Design the frame that carries a light strip in a drone's nose. Two shell halves close round it and leave a pocket 220.4 x 46.3 mm behind an opening of 216 x 42 mm. Take a plane 3 mm behind the nose's face as datum: the shells' front wall ends 0.4 to 0.8 mm ahead of it, and the stops that hold the frame are 2.2 mm behind it. The frame holds a glued-in lens whose plug is 195.7 x 10.7 mm, with a 200 x 14 mm flange in front, and an LED board of 204 x 26 x 1.6 mm whose face lies 14.5 mm behind the datum. The board takes 2.9 x 8 mm thread-forming screws at its centre, 9 mm high, and 70 mm to each side, 9 mm low. Other parts begin 22 mm behind the datum. It is outdoors, in sun and spray, on 1,000 aircraft a year.

The shells can hold the frame by its edge, so it gets a 2 mm flange of 220 x 46 mm and no fixings toward them. A plain flange would have 0.6 mm of play between the stops and the nearest part of the front wall, along the upper and lower edges, and would rattle in flight. So it has four pips at the upper and lower edges opposite the stops, 60 mm to each side of the middle. They stand 0.5 mm out in front and 0.2 mm behind, which makes 2.7 mm in a gap of 2.6 mm: the shells pinch them by 0.1 mm as they close, and the frame stays on its datum. Should the first mouldings sit loose, the pips can be cut deeper into the mould. From the flange the face slopes back 5.5 mm like a shallow tray, which sets the lens behind the nose's surface.

The tray's floor has a 196 x 11 mm slot for the lens plug. The floor round it is 208 x 20 mm, so the lens flange has a flat land for its glue. Three 6 mm bosses on the back bring the board to its 14.5 mm, with 2.3 mm pilots for the thread-forming screws. The pilots are blind, so no screw shows at the front. The 8 mm screws reach 6.4 mm past the board, so the pilots are 7 mm deep and end 7.5 mm behind the datum. That is why the tray is no deeper than 5.5 mm: it keeps the floor's full 2 mm in front of them. A 7 mm tray would leave only 0.5 mm, too thin to mould soundly in a face that meets spray.

I mould it in ASA, which stands the sun. Floor and flange are 2 mm thick. The back of the tray is 22 mm high, which keeps its long slopes between 2.2 and 2.5 mm; at 26 mm they would grow to 3.3 mm at the floor, and might show sink marks. Tray, slot, pips and bosses all lie along one draw, so two mould halves are enough.

The part in FreeCAD (millimetres):

```python
"""Light bezel. z = 0 is the datum plane; z points forward, out of the nose, and y points down."""

from math import radians, tan

import FreeCAD as App
import Part
from FreeCAD import Vector

Z = Vector(0, 0, 1)
PILOT = 2.3  # for 2.9 thread-forming screws
DRAFT = 1


def shape(points, z=0, radius=0, inset=0):
    """A closed outline, with round corners or moved inward if asked."""
    us, vs = [p[0] for p in points], [p[1] for p in points]
    u0, u1 = min(us) + inset, max(us) - inset
    v0, v1 = min(vs) + inset, max(vs) - inset
    if not radius:
        return Part.makePolygon([Vector(u, v, z) for u, v in rect(u0, u1, v0, v1) + [(u0, v0)]])
    r = radius - inset
    arcs = [
        Part.makeCircle(r, Vector(u1 - r, v0 + r, z), Z, 270, 360),
        Part.makeCircle(r, Vector(u1 - r, v1 - r, z), Z, 0, 90),
        Part.makeCircle(r, Vector(u0 + r, v1 - r, z), Z, 90, 180),
        Part.makeCircle(r, Vector(u0 + r, v0 + r, z), Z, 180, 270),
    ]
    edges = []
    for last, arc in zip([arcs[-1]] + arcs[:-1], arcs):
        edges.append(Part.makeLine(last.valueAt(last.LastParameter), arc.valueAt(arc.FirstParameter)))
        edges.append(arc)
    return Part.Wire(edges)


def rect(u0, u1, v0, v1):
    return [(u0, v0), (u1, v0), (u1, v1), (u0, v1)]


def lean(height, angle=DRAFT):
    return height * tan(radians(angle))


def prism(points, z, length, taper, radius=0):
    """An outline raised from a plane with draft; a negative length goes the other way."""
    start = shape(points, z, radius)
    end = shape(points, z + length, radius, lean(abs(length), taper))
    return Part.makeLoft([start, end], True, True)


def peg(at, along, d, length, taper=0):
    """A round boss or cored hole that starts d across."""
    if taper:
        return Part.makeCone(d / 2, d / 2 - lean(length, taper), length, Vector(*at), along)
    return Part.makeCylinder(d / 2, length, Vector(*at), along)


FACE_HALF = 108
FACE_H = 21
BEZEL_DEEP, BEZEL_T, LENS_L, LENS_W, LIGHT_BOARD_Z = 5.5, 2, 196, 11, -14.5  # no deeper: the floor stays whole in front of the pilots
PIP_X, PIP_FRONT, PIP_BACK = 60, 0.5, 0.2  # with the flange 2.7 thick, pinched in the shells' gap of 2.6
LIGHT_BOARD_SCREWS = [(-70, 9), (0, -9), (70, 9)]


def stadium(half_l, half_w, z):
    return shape(rect(-half_l, half_l, -half_w, half_w), z, radius=half_w - 2)


def bezel_recess():
    bowl = Part.makeLoft([stadium(FACE_HALF - 1, FACE_H - 1, 0), stadium(FACE_HALF - 4, 10, -BEZEL_DEEP)], True, False)
    lens = prism(rect(-LENS_L / 2, LENS_L / 2, -LENS_W / 2, LENS_W / 2), -BEZEL_DEEP, -BEZEL_T, 3, radius=3)
    return bowl.fuse(lens)


half_l, half_w = FACE_HALF + 2, FACE_H + 2
part = prism(rect(-half_l, half_l, -half_w, half_w), 0, -BEZEL_T, DRAFT, radius=half_w - 2)
solids = [
    Part.makeLoft(
        [stadium(FACE_HALF + 0.5, FACE_H + 0.5, -BEZEL_T), stadium(FACE_HALF - 2.5, 11, -BEZEL_DEEP - BEZEL_T)],
        True,
        False,
    )
]
for x in (-PIP_X, PIP_X):  # pips opposite the shells' stops; their sloping sides lead them in
    for s in (1, -1):
        pip = rect(x - 1, x + 1, s * (FACE_H - 0.4), s * (FACE_H + 1.9))
        solids.append(prism(pip, 0, PIP_FRONT, 35))
        solids.append(prism(pip, -BEZEL_T, -PIP_BACK, 35))
pilots = []
for x, y in LIGHT_BOARD_SCREWS:
    solids.append(peg((x, y, -BEZEL_DEEP - 1), -Z, 6, -BEZEL_DEEP - 1 - LIGHT_BOARD_Z, DRAFT))
    pilots.append(peg((x, y, LIGHT_BOARD_Z), Z, PILOT, 7))
part = part.multiFuse(solids).removeSplitter()
for pilot in pilots:
    part = part.cut(pilot)
part = part.cut(bezel_recess())

result = part.removeSplitter()
Part.show(result)
```
